A cable chain follows a lifting plate, but its end bracket sits well below that plate. Design the arm that joins the two.

Datum: the front right corner of the plate's underside; x to the right, y to the rear, z up.
- The plate is mild steel, 18 mm thick, and its underside is free along the front edge.
- The bracket is a 4 mm sheet on the plane x = 0. It needs two M5 threads at y = 5, z = -142 and -156.
- A bellows fills the space behind y = 11, to the left of x = -20.
- Fixed housing walls stand at y = 15 and x = -42. At the lowest position a fixed ledge comes up to z = -178.

The arm moves with the plate at 200 mm/s and carries only the chain and the clamp's lines, a few kilograms. Spatter falls on it. Yearly need: 150.

The gap between the plate's front edge and the bellows is 11 mm, so the arm is a flat bar 10 mm thick, flush with that edge. It hangs 162 mm down, 6 mm past the lower screw, and ends 16 mm above the fixed ledge at the lowest position.

The bracket's screws enter the bar's edge. There 10 mm leaves 2.5 mm of metal on each side of an M5 thread; thinner sheet would need a bent tab instead. Both threads are 10 mm deep.

A width of 40 mm passes the housing on the left by 2 mm. It gives a long weld to the plate's underside and keeps the arm stiff against the chain's sideways pull. S235 suits the weld. The bar's front is flush with the plate's edge, so no fillet fits there, and behind the left 20 mm, half its width, the bellows leaves only 1 mm for a bead. Its top front edge therefore has a 5 mm bevel at 45° over the full 40 mm, to be filled from the front. The other 5 mm of its thickness seats on the plate.

The bar is laser cut, bevelled, drilled in a jig, and painted with the plate after welding. It also has one 24 mm and one 8 mm hole.

CAD program (OpenSCAD, mm):

```openscad
// Chain bar. The brief's datum lies at x = 123, y = -50, z = 234 here; the axes point the same ways.

$fn = 96;

z_rack_span = [-388, 234];
top_width = 100;
bar_span = [83, 123];
bar_low = 72;
chain_bar_thick = 10;
weld_bevel = 5;  // at 45 degrees, for the weld to the plate
pitch = 0.8;  // M5
tap_drill = 4.2;
eps = 0.01;

top_under = z_rack_span[1];
bar_back = chain_bar_thick - top_width / 2;
bar_front = bar_back - chain_bar_thick;
bar_middle = (bar_span[0] + bar_span[1]) / 2;
carrier_levels = [bar_low + 6, bar_low + 20];

// A tapped hole from the origin down along -z.
module tapped(m, depth) {
    translate([0, 0, -depth])
        cylinder(d = m, h = depth + eps);
    translate([0, 0, -depth - 3 * pitch])
        cylinder(d = tap_drill, h = depth + 3 * pitch + eps);
}

// A hole through the thickness of the bar.
module through_hole(x, z, d) {
    translate([x, bar_back + eps, z])
        rotate([90, 0, 0])
            cylinder(d = d, h = chain_bar_thick + 2 * eps);
}

module bevel_cutter() {
    translate([bar_span[0] - eps, 0, 0])
        rotate([90, 0, 90])
            linear_extrude(bar_span[1] - bar_span[0] + 2 * eps)
                polygon([
                    [bar_front - eps, top_under - weld_bevel - eps],
                    [bar_front + weld_bevel + eps, top_under + eps],
                    [bar_front - eps, top_under + eps]
                ]);
}

difference() {
    translate([bar_span[0], bar_front, bar_low])
        cube([bar_span[1] - bar_span[0], chain_bar_thick, top_under - bar_low]);

    bevel_cutter();
    through_hole(bar_middle + 1, 213, 24);

    for (z = carrier_levels)
        translate([bar_span[1], bar_back - chain_bar_thick / 2, z])
            rotate([0, 90, 0])
                tapped(5, 10);

    through_hole(bar_middle + 3, 169, 8);
}
```
